When a folded charging box is screwed to its two mounts on a truck's front wall, a nominal gap of 1.5 mm remains between each mount and the box's flank. Something must fill it so that the screws don't pull the flank in. The mount stands 18 mm out from the wall; two M5 screws cross the gap 7 mm from the wall, 25 mm above and below the box's middle. The box is 92 mm high, its flank ends 7 mm below its top, and the gap is open upward there. The filler goes in after the box is on, before the screws; 400 a year, indoors.

A flat strip of 1.5 mm DC01 fills the nominal gap and can be laser cut in other sheet thicknesses where the folds come out wide or narrow.

It is 92 mm high, the full height of the box. The fitter drops it in from above, pushes it back against the wall and sets it flush with the box's top, which brings its holes to within 0.5 mm of the screws' axes without looking inside. The upper 7 mm stand clear of the flank's edge, so it can be gripped and pulled out again.

It is drawn from 0.5 mm off the wall to the mount's front edge, 17.5 mm in all; pushed back, it touches the wall and ends 0.5 mm short of that edge. The two holes are 6.6 mm for M5 screws, so a small error in height doesn't block them. Corners are rounded by 2 mm. Blackening adds almost no thickness, which paint would.

The model, in build123d:

```python
"""Charge shim."""

from build123d import *

SIDES = (-1, 1)
CLEAR = {3: 3.4, 4: 4.5, 5: 5.5, 6: 6.6, 8: 9, 10: 11}  # clearance holes, ISO 273
CHARGE_HIGH = 92
MOUNT_DEEP = 18
MOUNT_SCREW_X = -7
MOUNT_SCREW_OFF = 25
MOUNT_GAP = 1.5  # each side, between mount and box; a shim of 1, 1.5 or 2 is dropped into it once the box is on
PIN_D = 25
BUSH_D = 28
SMALL_PIN_D = 20
SMALL_BUSH_D = 23
CYLINDER_HOLE = 25.25
FITS = (PIN_D, BUSH_D, SMALL_PIN_D, SMALL_BUSH_D, CYLINDER_HOLE)
LEAD_IN = 0.5


def outline(*corners):
    """A polygon; a third number rounds that corner."""
    with BuildSketch() as sketch:
        Polygon(*[c[:2] for c in corners], align=None)
        for c in corners:
            if len(c) > 2 and c[2]:
                fillet(sketch.vertices().sort_by_distance((c[0], c[1], 0))[0], c[2])
    return sketch.sketch


def mirrored(*half):
    """Corners on the +y side, followed by their mirror images."""
    return [*half, *[(c[0], -c[1], *c[2:]) for c in half[::-1] if c[1]]]


def mouths(part):
    """The edges of all bores that take a pin or a bush."""
    return part.edges().filter_by(GeomType.CIRCLE).filter_by(lambda e: e.is_closed and round(2 * e.radius, 2) in FITS)


def upright_plate(shape, t, holes=()):
    """A plate that stands along the truck, centred on y = 0; holes: (x, z, diameter)."""
    with BuildPart() as plate:
        with BuildSketch(Plane.XZ):
            add(shape)
            for x, z, d in holes:
                with Locations((x, z)):
                    Circle(d / 2, mode=Mode.SUBTRACT)
        extrude(amount=t / 2, both=True)
        if mouths(plate):
            chamfer(mouths(plate), LEAD_IN)
    return plate.part


MOUNT_SCREWS = [(MOUNT_SCREW_X, s * MOUNT_SCREW_OFF) for s in SIDES]

shape = outline(*mirrored((-0.5, CHARGE_HIGH / 2, 2), (-MOUNT_DEEP, CHARGE_HIGH / 2, 2)))

result = upright_plate(shape, MOUNT_GAP, [(*at, CLEAR[6]) for at in MOUNT_SCREWS])
```
